Please design the door that closes the battery bay in a quadcopter's tail. The user opens it by finger at every battery change.

Coordinates start at the floor under the craft's centre, y toward the tail. The doorway runs from x −14.6 to 18.2 and from z 60.25 to 80, in a tail wall 0.75 mm thick whose outside is y 46. The two shells have 1.7 mm pivot holes on one vertical line at x 15.4, y 42.9; the lower one has its seat at z 63, the upper one starts at z 80. The shells close over the door in assembly.

It must swing out 110°. Shut, it also stops the 17 g battery, whose 25 x 9 mm end stands just inside, in a tail-first fall of 1 m (0.17 J). Behind the doorway, above z 71 and between x −16 and −8, there is free room to y 33. We build 100,000 a year.

One PP moulding does the work of hinge, panel and spring, because PP stands repeated bending.

The two pivot pins are 1.5 mm and are trapped when the shells close, so the hinge needs no loose pin. The panel is 1.3 mm thick with a flat inside, which meets the battery over nearly its whole end. Three outside ribs, 1.4 mm high, carry that push across toward the hinge, and an upright one carries it to the latch.

The latch is a U-shaped spring 8 mm tall and 1.7 mm thick, reaching back into the free room. Its barb catches 1.2 mm behind the tail wall's edge. If one leg of 11.4 mm did all the bending, the strain would be 1.5 x 1.7 x 1.2 / 11.4² = 2.4%; the second leg lowers it. The tip stands 2 mm out of the tail for the finger. The release force is to be tested.

CAD program (CadQuery, mm):

```python
"""Battery door. Built round its hinge pins. Its flat inside stops the cell, and a U-shaped spring catches behind the tail wall."""

import math
import cadquery as cq

WALL = 0.75
TAIL_Y = 46
BELLY_Z = 59.5
DOOR_X, DOOR_TOP_Z, DOOR_Y, DOOR_T = (-14.6, 18.2), 80, 44.4, 1.3
DOOR_RIB_Z = (62.5, 65.7, 68.9)
DOOR_RIB = (0.8, 1.4)
DOOR_RIB_END_X = 8
HINGE = (15.4, 42.9)
KNUCKLE_R = 1.5
HINGE_PIN_D = 1.5
HINGE_HOLE_D = 1.7
HINGE_SEAT_Z = 63
LATCH_Z = (71.4, 79.4)
LATCH_X = (-14.3, -8.3)
LATCH_Y = (33.5, 48)
LATCH_BITE = 1.2
LATCH_T = 1.7


def tan(degrees):
    return math.tan(math.radians(degrees))


def rib(x0, x1, z0, z1, y0, y1, draft=0.6):
    """A rib or block of that size at its free end y1, and wider at its root y0."""
    grow = abs(y1 - y0) * tan(draft)
    return (
        cq.Workplane("XZ", origin=((x0 + x1) / 2, y0, (z0 + z1) / 2))
        .rect(x1 - x0 + 2 * grow, z1 - z0 + 2 * grow)
        .workplane(offset=y0 - y1)
        .rect(x1 - x0, z1 - z0)
        .loft(ruled=True)
    )


def block(x0, x1, y0, y1, z0, z1):
    return cq.Workplane("XY", origin=(x0, y0, z0)).box(x1 - x0, y1 - y0, z1 - z0, centered=False)


BAY_FLOOR_Z = BELLY_Z + WALL

x0, outer = DOOR_X[0] + 0.3 - HINGE[0], DOOR_Y - HINGE[1]
z0, z1 = BAY_FLOOR_Z + 0.3, DOOR_TOP_Z - 0.2
(left, right), (back, tip) = [x - HINGE[0] for x in LATCH_X], [y - HINGE[1] for y in LATCH_Y]
barb, catch, bend = DOOR_X[0] - LATCH_BITE - HINGE[0], TAIL_Y - WALL - 0.3 - HINGE[1], LATCH_T + 0.7

door = (
    cq.Workplane("XY", origin=(0, 0, z0))
    .circle(KNUCKLE_R - 0.05)
    .extrude(z1 - z0)
    .polyline([(-KNUCKLE_R, outer - DOOR_T), (0, outer - DOOR_T), (0, outer - 0.2), (-1, outer), (x0, outer), (x0 + 0.2, outer - DOOR_T)])
    .close()
    .extrude(z1 - z0)
    .cut(block(-HINGE_HOLE_D / 2 - 1.3, 2, -2, 2, BELLY_Z, HINGE_SEAT_Z + 0.1))
)

pin = (
    cq.Workplane("XY", origin=(0, 0, BELLY_Z))
    .circle(HINGE_PIN_D / 2)
    .extrude(DOOR_TOP_Z + 2.8 - BELLY_Z)
    .faces("|Z")
    .edges()
    .chamfer(0.35)
)
door = door.union(pin).cut(block(x0 - 1, right - LATCH_T, -1, outer + 1, LATCH_Z[0] - 1, z1 + 1))

middle = right - 0.2 - bend
latch = (
    cq.Workplane("XY", origin=(0, 0, LATCH_Z[0]))
    .moveTo(middle - bend, back + bend)
    .lineTo(left, catch - 3.4)
    .lineTo(barb, catch - 0.7)
    .lineTo(barb, catch - 0.3)
    .lineTo(left, catch)
    .lineTo(left + 0.05, tip)
    .lineTo(left + LATCH_T - 0.05, tip)
    .lineTo(left + LATCH_T, catch - 3.4)
    .lineTo(middle - bend + LATCH_T, back + bend)
    .threePointArc((middle, back + LATCH_T), (middle + bend - LATCH_T, back + bend))
    .lineTo(right - LATCH_T, outer)
    .lineTo(right, outer - 0.1)
    .lineTo(middle + bend, back + bend)
    .threePointArc((middle, back), (middle - bend, back + bend))
    .close()
    .extrude(LATCH_Z[1] - LATCH_Z[0])
)
door = door.union(latch)

# ribs on the outside carry the cell's push to hinge and latch
(thick, high), post_x = DOOR_RIB, right - LATCH_T / 2
for z in DOOR_RIB_Z:
    door = door.union(rib(x0 + 0.5, DOOR_RIB_END_X - HINGE[0], z - thick / 2, z + thick / 2, outer - 0.1, outer + high))
door = door.union(rib(post_x - 0.5, post_x + 0.5, z0 + 0.5, z1 - 0.5, outer - 0.1, outer + high + 0.1))

result = door
```
